A gimbal's drum, 1.3 kg, swings between two pivots. On each side one member must join the crown beam above to the pivot's plate, and keep both pivots in line. The plastic covers carry nothing. The yearly need is 80, two per gimbal.

Datum: the middle of the pitch axis, X outward, Z up.
- Crown beam: 18 mm wide, underside at Z = 119, ending at X = 88. An M4 screw comes down at X = 66, between 3.02 mm dowel holes at X = 57.5 and 74.5.
- Pivot plate: 18 mm wide, outer face at X = 115, top at Z = 47. It has an M4 thread at Z = 26.5, between 3.02 mm dowel holes at Z = 18 and 35.
- The inner cover slopes from (105, 52) to (44, 109). The outer cover's inside is at X = 132 below Z = 45, but a rib on it reaches in to X = 122 between Z = 38 and 41.
- Load: half the drum at 2 g, 13 N, and up to 0.7 N m about the pitch axis.

The two seats must lie square to each other, or the bearings are forced out of line. I mill the strut's side profile from 6061 flat bar, so that one pass cuts both seats. No end mill cuts a sharp inner corner, so the one between web and foot, at X = 115 and Z = 48.7, has a radius of 5 mm, like the corner under the arm: this ends at Z = 47.5, just above the pivot plate.

The strut is 14 mm wide. A 6 mm arm lies under the beam, a 6 mm sloping web follows the space between the covers, and a 4 mm foot lies on the pivot plate. The arm is tapped M4 and its dowels are pressed in. The foot's dowel holes are 3.02 mm, a sliding fit. Its dowels are set in retaining compound during assembly, so that they push nothing sideways.

Five 8 mm holes lighten the web and leave 3 mm on each side. Even if the full moment from screw to plate fell there, 13 × 49 = 640 N mm on 36 mm³ gives 18 MPa. The pitch torque acts mainly across the width, where the same section is over four times stiffer against bending stress.

The model, in build123d:

```python
"""Yoke strut."""

from functools import cache
from math import hypot
from build123d import *

DOWEL_D = 3
PIN_GRIP = 0.03
BEARING_SLIP = 0.02
STRUT_W, STRUT_T, STRUT_FOOT_T, STRUT_KNEES = 14, 6, 4, ((85, 119), (119, 54))  # the struts join beam and pivot plates into one metal frame
STRUT_TOP = 66
STRUT_FOOT = 26.5
STRUT_PITCH = 8.5
STRUT_WINDOW_D = 8
UP = (0, 0, 1)
RIGHT = (1, 0, 0)
CUT = Mode.SUBTRACT
STANDING = (Align.CENTER, Align.CENTER, Align.MIN)
CLEARANCE = {2: 2.4, 2.5: 2.9, 3: 3.4, 4: 4.5}


def site(x=0, y=0, z=0, up=UP):
    """A place whose Z points along up."""
    return Location(Plane((x, y, z), z_dir=up))


def outline(points, plane=Plane.XY):
    """A polygon; a corner with a third number is rounded to that radius."""
    with BuildSketch(plane) as sketch:
        Polygon(*[p[:2] for p in points], align=None)
        for x, y, radius in (p for p in points if len(p) > 2):
            fillet(sketch.vertices().sort_by_distance((x, y, 0))[0], radius)
    return sketch.sketch


def rounds(places, d, z0, z1, mode=Mode.ADD):
    """A cylinder from z0 to z1 at each place."""
    with Locations(*places), Locations((0, 0, min(z0, z1))):
        Cylinder(d / 2, abs(z1 - z0), align=STANDING, mode=mode)


def holes(places, d, z0, z1):
    rounds(places, d, z0, z1, CUT)


def dowels(screw):
    return (screw - STRUT_PITCH, screw + STRUT_PITCH)


def strut_windows():
    """Where the lightening holes enter a strut's slanted outer face."""
    (x0, z0), (x1, z1) = STRUT_KNEES
    return [site(x0 + (x1 - x0) * k / 7, 0, z0 + (z1 - z0) * k / 7, (z0 - z1, 0, x1 - x0)) for k in range(2, 7)]


def strut_side():
    (x0, z0), (x1, z1) = STRUT_KNEES
    slope, start, low = (x1 - x0) / (z0 - z1), STRUT_TOP - STRUT_PITCH - 4.5, STRUT_FOOT - STRUT_PITCH - 4.5
    inner, face = x0 - STRUT_T * hypot(1, slope), x1 - STRUT_FOOT_T
    return outline([(start, z0), (x0, z0, 3), (x1, z1, 8), (x1, low), (face, low), (face, z0 - (face - inner) / slope, 5), (inner + STRUT_T * slope, z0 - STRUT_T, 5), (start, z0 - STRUT_T)], Plane.XZ)


@cache
def make_yoke_strut():
    """From under the crown beam to the outer face of a pivot plate. The origin is the middle of the pitch axis."""
    (_, top), (outer, _) = STRUT_KNEES
    with BuildPart() as strut:
        extrude(strut_side(), STRUT_W / 2, both=True)
        holes([(STRUT_TOP, 0)], 4, top - STRUT_T, top)
        holes([(x, 0) for x in dowels(STRUT_TOP)], DOWEL_D - PIN_GRIP, top - STRUT_T, top)
        holes([site(outer, 0, STRUT_FOOT, RIGHT)], CLEARANCE[4], -STRUT_FOOT_T, 0)
        holes([site(outer, 0, z, RIGHT) for z in dowels(STRUT_FOOT)], DOWEL_D + BEARING_SLIP, -STRUT_FOOT_T, 0)
        holes(strut_windows(), STRUT_WINDOW_D, -STRUT_T - 0.5, 0)
    return strut.part


result = make_yoke_strut()
```
